- Carries a rover's power electronics, cools them, and lets them be taken out from below as one unit. One a year.
- Datum: the middle of an opening in the box's floor, 180 mm fore and aft by 228 mm across. M4 threads surround it at (±100, 0) and (±100, ±100).
- Air filters under the floor begin 124 mm either side of the datum.
- Four drivers with M4 holes at x = -77 and -3, at y = ±28 and ±84.
- A braking resistor unit with M4 holes at x = 13 and 79, y = -87 and 3; a converter at x = 13 and 79, y = 70.
- Together they weigh 1.3 kg. The resistor gives 300 W for up to 10 s on a descent.
- The underside meets grass, grit and splashes.

The plate closes the opening from below, so its underside lies in the outside air and its upper face takes the heat. Once its cables are unplugged from inside the box, undoing six screws drops it out with everything on it.

I choose 5052-H32 sheet, 5 mm thick, cut by laser. It conducts heat well and resists wet grass bare. The plate weighs 0.7 kg, so 300 W for 10 s warms it by only 3,000 J / 640 J/K = about 5 K, even if no air moves.

At 216 x 244 mm it laps the floor by 18 mm at front and rear, where the screws are, and by 8 mm at the sides, which leaves 2 mm to the filters.

The 5 mm also gives the fourteen M4 threads enough depth, so the units screw straight down without nuts, which would hang in the grass.

The model, in CadQuery:

```python
"""Heat plate."""

import cadquery as cq

SIDES = (-1, 1)  # left, right
CLEAR = {4: 4.5}


def both(*values):
    return [s * v for v in values for s in SIDES]


def grid(xs, ys):
    return [(x, y) for x in xs for y in ys]


TRAY_T = 5
TRAYS = {"rear": ((190, 0), 216, 244)}
HEAT_SCREWS = grid((90, 290), (0, *both(100)))
UNITS = {  # places, holes
    "Wheel driver": ([(150, y) for y in (-28, 28, 84)], grid(both(37), (0,))),
    "Actuator driver": ([(150, -84)], grid(both(37), (0,))),
    "Braking clamp": ([(236, -42)], grid(both(33), both(45))),
    "Converter 5 V": ([(236, 70)], grid(both(33), (0,))),
}


def around(centre, points):
    return [(centre[0] + x, centre[1] + y) for x, y in points]


def unit_screws():
    return [p for places, holes in UNITS.values() for at in places for p in around(at, holes)]


tray = "rear"

(x0, y0), length, width = TRAYS[tray]
plate = (
    cq.Workplane("XY")
    .box(length, width, TRAY_T, centered=(True, True, False))
    .edges("|Z")
    .fillet(5)
    .faces(">Z")
    .workplane(origin=(0, 0, TRAY_T))
    .pushPoints(around((-x0, -y0), HEAT_SCREWS))
    .hole(CLEAR[4])
    .faces(">Z")
    .workplane(origin=(0, 0, TRAY_T))
    .pushPoints(around((-x0, -y0), unit_screws()))
    .hole(4)
)

result = plate
```
